Design the back of a clean-air chamber in a cabinet 810 mm wide. It closes the chamber, carries the rear half of a 25 kg hood (about 125 N) and holds the lamps. From mid-width, the level of the feet's tops and the wall's chamber face, M4 screws join it to the worktop at 0 and ±352 mm, 7.5 mm up. The hood's underside is 485 mm up and takes M4 screws at the same widths, 11 mm back. Lamp screws, also M4, come at ±170 mm, 389 and 436 mm up. Two cable ports need 60 mm holes at ±325 mm, 76 mm up, and reach 19 mm back. The hood's back is 22 mm behind the face, and nothing may pass it. The face meets UV-C and 70% ethanol; 1,000 a year.

A large flat face with a small load suits 1.2 mm DC01 sheet, laser-cut, bent and powder-coated white. Stainless would cost more, and no ware stands here.

The sheet becomes a shallow tray open to the back. Its sides and top turn back 22 mm, level with the hood's back, so port barrels and screw heads stay inside that depth. The top flange is the seat for the hood and takes its three screws. Each flange ends in a 12 mm lip, which stiffens it and turns the cut edge away from hands.

The lower edge has no flange. It lies flat against the worktop's rear edge, and leads from the ports can turn down behind it. All screw holes are 4.5 mm, since the threads are in the neighbours.

The part in build123d (millimetres):

```python
"""Rear wall, lying on its chamber face: x runs up the wall, y to the right seen from the chamber, z backward.

The origin is at mid-width on that face, 242.5 mm above the level of the feet's tops.
Heights such as PORT_Z count from under the feet, 24 mm below that level.
"""

from build123d import *

WIDTH, DEPTH, HEIGHT = 810, 580, 681
SHEET = 1.2
SEAM = 0.2  # at box corners
EDGE = 0.2  # cut edges that a hand meets are broken with a brush before bending
EDGE_RUN = 15
CLEAR = {2.2: 2.6, 3: 3.4, 4: 4.5, 5: 5.5}
BACK = DEPTH / 2
FOOT_H = 24
TOP_SCREW_Z = FOOT_H + 7.5
WALL_D, WALL_LIP = 22, 12
WALL_Y = BACK - WALL_D
WALL_SCREW_X = (-352, 0, 352)
HOOD_H = 172
HOOD_Z = HEIGHT - HOOD_H
PORT_X = 325
PORT_Z = 100
PORT_D = 60
UV_Z = 460
LED_Z = 413
LAMP_SCREW_X = 170
UP = (0, 0, 1)
DOWN = (0, 0, -1)
RIGHT = (1, 0, 0)
FORE = (0, -1, 0)
AFT = (0, 1, 0)
BASE = (Align.CENTER, Align.CENTER, Align.MIN)


def facing(way, x, y, z):
    return Plane((x, y, z), x_dir=AFT if way[0] else RIGHT, z_dir=way).location


AT_WALL = Plane((0, WALL_Y, (FOOT_H + HOOD_Z) / 2), x_dir=UP, z_dir=AFT).location
AT_PORTS = [facing(FORE, s * PORT_X, WALL_Y, PORT_Z) * Rot(0, 0, turn) for s, turn in ((-1, 180), (1, 0))]
WALL_SCREWS = [facing(AFT, x, WALL_Y + SHEET, TOP_SCREW_Z) for x in WALL_SCREW_X]
HOOD_SCREWS = [facing(DOWN, x, BACK - WALL_D / 2, HOOD_Z - SHEET) for x in WALL_SCREW_X]
LAMP_SCREWS = [facing(AFT, x, WALL_Y + SHEET, z) for z in (UV_Z, LED_Z) for x in (-LAMP_SCREW_X, LAMP_SCREW_X)]


def pierce(home, places, d):
    """Holes at places of the product, in the piece that stands at home."""
    with Locations(*[home.inverse() * place for place in places]):
        Cylinder(d / 2, 24, mode=Mode.SUBTRACT)


def break_edges(piece, t, edge, shortest=EDGE_RUN, but=()):
    """Chamfers the cut edges of a sheet piece on both sides, but leaves round holes and runs up to `shortest` square. Edge 0 leaves it as cut."""
    if edge:
        cut = piece.faces().filter_by(lambda face: 2 * face.area < t * sum(side.length for side in face.edges()))
        runs = (set(cut.edges()) & set((piece.faces() - cut).edges())) - set(but)
        chamfer([run for run in piece.edges() if run in runs and run.length > shortest and not run.is_closed], edge)


def folded(points, t, start, end):
    """Sheet bent at right angles: its middle line in y and z, from start to end along x."""
    line = [Vector(point) for point in points]
    legs = [(b - a).normalized() * t / 2 for a, b in zip(line, line[1:])]
    sides = [way.cross(Vector(UP)) for way in (legs[0], *[a + b for a, b in zip(legs, legs[1:])], legs[-1])]
    with BuildPart(mode=Mode.PRIVATE) as strip:
        with BuildSketch(Plane.YZ.offset(start)) as section:
            Polygon(*[p + side for p, side in zip(line, sides)], *[p - side for p, side in zip(line, sides)][::-1], align=None)
            for corner, before, after in zip(line[1:], legs, legs[1:]):
                fillet(section.vertices().sort_by_distance(corner + after - before)[0], t)
                fillet(section.vertices().sort_by_distance(corner + before - after)[0], 2 * t)
        extrude(amount=end - start, dir=RIGHT)
    return strip.part


def pan(length, width, height, lips, t=SHEET):
    """Folded tray. Lips of the walls at -y, +x, +y, -x: inward, negative outward, 0 plain, None no wall."""
    knee = 2 * t
    with BuildPart(mode=Mode.PRIVATE) as tray:
        front, right, back, left = [0 if lip is None else knee for lip in lips]
        with Locations(((left - right) / 2, (front - back) / 2)):
            Box(length - left - right, width - front - back, t, align=BASE)
        for side, lip in enumerate(lips):
            if lip is None:
                continue
            between = side % 2  # these walls are bent first, and their lips leave the punch room for the others
            half, reach = (width / 2, length / 2) if between else (length / 2, width / 2)
            ends = [(-1, lips[side - 1]), (1, lips[(side + 1) % 4])]
            bend = [s * (half - (other is not None) * knee) for s, other in ends]
            wall = [s * (half - (other is not None) * between * (t + SEAM)) for s, other in ends]
            rim = [s * (half - height - 10) for s, _ in ends] if between and lip > 0 else bend
            y, top = t / 2 - reach, height - t / 2
            parts = [folded([(y + 2 * knee, t / 2), (y, t / 2), (y, 2 * knee)], t, *bend)]
            if lip:
                parts.append(folded([(y, top - 2 * knee), (y, top), (lip - reach, top)], t, *rim))
            with Locations(Rot(0, 0, 90 * side)):
                add(parts)
                with Locations((sum(wall) / 2, y, knee)):
                    Box(wall[1] - wall[0], t, height - knee * (2 if lip else 1), align=BASE)
    return tray.part


edge = EDGE

with BuildPart() as wall:
    add(pan(HOOD_Z - FOOT_H, WIDTH, WALL_D, (WALL_LIP, WALL_LIP, WALL_LIP, None)))
    pierce(AT_WALL, WALL_SCREWS + HOOD_SCREWS + LAMP_SCREWS, CLEAR[4])
    pierce(AT_WALL, AT_PORTS, PORT_D)
    break_edges(wall, SHEET, edge)

result = wall.part
```
